A control box for a bench robot needs a floor that carries its circuit board and its cover; five are made a year. Measured from the box's centre and the table: the board is 120 × 84 × 1.6 mm with corners cut off 12 mm, and has 2.2 mm holes at (-52, -26), (-3.5, -26), (52, -26), (-36, 35) and (14, 35). Soldered pins stand 1.4 mm out below it, and its underside must lie 7.6 mm up to meet openings in the cover. The cover's inside is 122 × 86 mm with corner radii of 4 mm; its roof rests 43 mm up and is screwed down at (±57, ±39). Someone may strike the stop button on that roof with 50 N. The board must be reachable from all sides while leads are plugged in.

With no walls, the base leaves the board open all round for plugging and tying leads; the cover brings the walls. That makes it a plain ABS print, floor down, needing no supports.

The floor is 2 mm thick and 121.4 × 85.4 mm, which leaves 0.3 mm a side inside the cover. Five bosses of 5 mm hold the board at 7.6 mm, so its pins clear the floor by 4.2 mm.

Four posts, 7 mm thick, rise to 43 mm and take the blow on the stop button straight to the table: 50 N on even one post is 50 ÷ 21 mm² at its bevelled top, about 2.4 MPa. They stand in the board's cut corners with 0.7 mm to spare. Their tops are bevelled 0.8 mm.

All holes are 1.6 mm pilots for 2 mm tapping screws, drilled after printing. Those in the posts are 8 mm deep.

The part in build123d (millimetres):

```python
"""Box base. Floor with the bosses of the board and the four posts that carry the cover."""

from build123d import *

LEAD_IN = 0.4
PILOT_D = 1.6
EAR_SCREW_L = 8
BOARD_W = 120
BOARD_L = 84
BOARD_HOLES = [(-52, -26), (-3.5, -26), (52, -26), (-36, 35), (14, 35)]
BOX_H = 46
BOX_WALL = 2
BOX_TOP_T = 3
BOX_FLOOR_T = 2
BOX_ROOM = 1
BOX_PLAY = 0.3
BOX_R = 6
BOX_POST_D = 7
BOX_BOSS_D = 5
BOARD_Z = 7.6
BOX_W, BOX_L = BOARD_W + 2 * (BOX_ROOM + BOX_WALL), BOARD_L + 2 * (BOX_ROOM + BOX_WALL)
BOX_POSTS = [(x * (BOX_W / 2 - BOX_R), y * (BOX_L / 2 - BOX_R)) for x in (-1, 1) for y in (-1, 1)]
LOW = (Align.CENTER, Align.CENTER, Align.MIN)

inset, top = BOX_WALL + BOX_PLAY, BOX_H - BOX_TOP_T
with BuildPart() as part:
    with BuildSketch():
        RectangleRounded(BOX_W - 2 * inset, BOX_L - 2 * inset, BOX_R - inset)
    extrude(amount=BOX_FLOOR_T)
    with Locations(*BOX_POSTS):
        Cylinder(BOX_POST_D / 2, top, align=LOW)
    chamfer(part.edges().group_by(Axis.Z)[-1], 2 * LEAD_IN)
    with Locations(*BOARD_HOLES):
        Cylinder(BOX_BOSS_D / 2, BOARD_Z, align=LOW)
        Hole(PILOT_D / 2)
    with Locations(*[(x, y, top) for x, y in BOX_POSTS]):
        Hole(PILOT_D / 2, EAR_SCREW_L)

result = part.part
```
